This beam closes the front of an electronics bay in a survey boat's deck and carries one of the bearings on which the deck rolls. Measured from its middle and its bay-side face, it is welded between stringers 505 mm to each side, meets 100 mm wide girders at 360 to each side on its far face, and lies flush under the deck; the bearing block stands from 64 to 100 mm off the bay side, held by two M8 through-bolts 40 to each side at 82, while the lid's seal needs the first 21 mm and two M6 lid screws enter at 260 to each side, 10 off the bay side. A fixed post begins 105 mm from the bay side, the block pulls up with 3.5 kN, and 12 beams are needed a year for salt spray.

One member has to offer a seat for the seal at one edge and for the bearing at the other. A 100 × 50 × 3 mm box section in 6061-T6 does both and stops 5 mm short of the post. It is sawn to 1,010 mm and drilled in a jig.

With the ends taken as free to turn, the moment at the bolts is 1,750 × 465 = 814 N m. Allowing for the holes there, the stress is about 61 MPa, below the roughly 110 MPa at which welded 6061 yields.

Each bolt hole is 9 mm, opened to 14.5 mm in the lower wall. A tube spacer goes in from below, so that tightening the bolts doesn't crush the section. The lid screws need threads in a 3 mm wall, so the top has two 9 mm holes for closed rivet nuts.

CAD program (build123d, mm):

```python
"""Fore bay beam."""

from functools import cache
from math import cos, radians, sin
from build123d import *

LUG = 8
WALL = 3
CORNER = 4
TUBE = 50
WIDE = 100
CLEAR = {3: 3.4, 4: 4.5, 5: 5.5, 6: 6.6, 8: 9, 10: 11, 12: 13.5, 16: 17}
SPACERS = {8: (14, 2.5), 12: (20, 3)}  # bolt: the tube that keeps a box section from being crushed
RIVET_HOLE = {4: 6, 6: 9}
BEAM_Y = 535
BLOCK_T = 36
BLOCK_PITCH = 80
BLOCK_GAP = 5
PLATE_HALF = 555
BAY_HALF_W = PLATE_HALF - TUBE
BLOCK_OFF = TUBE / 2 + LUG + BLOCK_GAP  # from the middle of the fixed post to the face of the bearing block
BAY_HALF_L = BEAM_Y - BLOCK_OFF - WIDE
LATCHES = ((-260, 407), (260, 407), (-530, 0), (530, 0))
X = Vector(1, 0, 0)
Z = Vector(0, 0, 1)
FOOTED = (Align.CENTER, Align.CENTER, Align.MIN)


def peg(d, start, way, length, mode=Mode.ADD):
    """A round boss from start along way."""
    with Locations(Plane(origin=start, z_dir=way)):
        Cylinder(d / 2, length, align=FOOTED, mode=mode)


def bore(d, start, way, depth):
    peg(d, start, way, depth, Mode.SUBTRACT)


def drill(d, spots, start, depth):
    """Holes straight down from the height start."""
    with Locations(*[(x, y, start - depth) for x, y in spots]):
        Cylinder(d / 2, depth, align=FOOTED, mode=Mode.SUBTRACT)


def spacer_holes(d, starts, way, depth):
    """Bolt holes through box section; the near wall is opened for a spacer."""
    for start in starts:
        bore(CLEAR[d], start, way, depth)
        bore(SPACERS[d][0] + 0.5, start, way, WALL)


def level(spots, z, centre=(0, 0)):
    return [(x, y, z) for x, y in shifted(spots, centre)]


def mitred(section, length, start, end):
    """Stock from x = 0 to length; a mitre moves the cut along x with y."""
    extrude(section.moved(Pos(-WIDE, 0, 0)), amount=length + 2 * WIDE, dir=X)
    split(bisect_by=Plane(origin=(0, 0, 0), z_dir=(cos(radians(start)), -sin(radians(start)), 0)), keep=Keep.TOP)
    split(bisect_by=Plane(origin=(length, 0, 0), z_dir=(cos(radians(end)), -sin(radians(end)), 0)), keep=Keep.BOTTOM)


def box_tube(length, start=0, end=0, w=TUBE, h=TUBE, wall=WALL):
    with BuildSketch(Plane.YZ) as section:
        RectangleRounded(w, h, CORNER + wall - WALL)
        RectangleRounded(w - 2 * wall, h - 2 * wall, CORNER - WALL, mode=Mode.SUBTRACT)
    mitred(section.sketch, length, start, end)


def pair(pitch, at=(0, 0), upright=False):
    return [(at[0], at[1] + s * pitch / 2) if upright else (at[0] + s * pitch / 2, at[1]) for s in (-1, 1)]


def shifted(spots, at):
    return [(x + at[0], y + at[1]) for x, y in spots]


def bay_beam(thread, screws):
    """x runs from one end, y from the middle of the width (50 from the bay-side face) and away from the bay, z up from mid-height; screws are given from the deck's centre."""
    middle = BAY_HALF_L + WIDE / 2
    with BuildPart() as p:
        box_tube(2 * BAY_HALF_W, w=WIDE)
        spacer_holes(8, level(pair(BLOCK_PITCH, (BAY_HALF_W, BEAM_Y - BLOCK_OFF - BLOCK_T / 2 - middle)), -TUBE / 2), Z, TUBE)
        drill(RIVET_HOLE[thread], [(BAY_HALF_W + x, abs(y) - middle) for x, y in screws], TUBE / 2, WALL)
    return p.part


@cache
def make_fore_bay_beam():
    return bay_beam(6, LATCHES[:2])


result = make_fore_bay_beam()
```
